Mount an 80 g zoom camera in the front of a sealed inspection head. Three heads a year.

Everything counts from the lens axis, on the floor of the head:
- The camera hangs behind the floor in a pocket 35 mm wide and 44 mm high. Its front face is level with the floor and has M2 threads 15 mm above and below the axis.
- Its lens barrel, 20 mm across, points forward through the mount.
- The floor has M3 threads 27 mm above and below the axis.
- A 1 mm ribbon cable must come forward out of the pocket beside the camera.
- A drying cartridge starts 20 mm to one side.

Allow for shocks of 20 g. The gas inside is dry.

The camera's face and the floor are level, so one flat strip can bridge the pocket and hold both. It is laser-cut from 2 mm 5052 aluminium and deburred; dry gas asks for no finish.

The strip is 64 mm high, which laps the pocket by 10 mm at each end for the M3 screws. It is 30 mm wide in a 35 mm pocket, so 2.5 mm stays open on each side and the ribbon gets through.

A 20.6 mm hole passes the lens with 0.3 mm all round. The screw holes are 2.4 and 3.4 mm, enough to centre the lens by hand.

At 20 g the camera pulls with 16 N, 8 N at each M2 screw, 12 mm from its M3 screw. That is 96 N mm. Beside the lens hole 9.4 mm of width remains, and the stress there is 15 MPa.

The model, in build123d:

```python
"""Camera bracket."""

from build123d import *

SIDES = (1, -1)  # above, below the lens axis
CLEAR = {2: 2.4, 3: 3.4, 4: 4.5, 5: 5.5, 6: 6.6, 8: 9.0}  # ISO 273 medium
BRACKET_W, BRACKET_L, BRACKET_T, BRACKET_SCREW, MODULE_SCREW, MODULE_LENS_D = 30, 64, 2, 27, 15, 20

with BuildPart() as bracket:
    with BuildSketch():
        RectangleRounded(BRACKET_W, BRACKET_L, 5)
        Circle(MODULE_LENS_D / 2 + 0.3, mode=Mode.SUBTRACT)
        with Locations(*[(0, up * MODULE_SCREW) for up in SIDES]):
            Circle(CLEAR[2] / 2, mode=Mode.SUBTRACT)
        with Locations(*[(0, up * BRACKET_SCREW) for up in SIDES]):
            Circle(CLEAR[3] / 2, mode=Mode.SUBTRACT)
    extrude(amount=BRACKET_T)

result = bracket.part
```
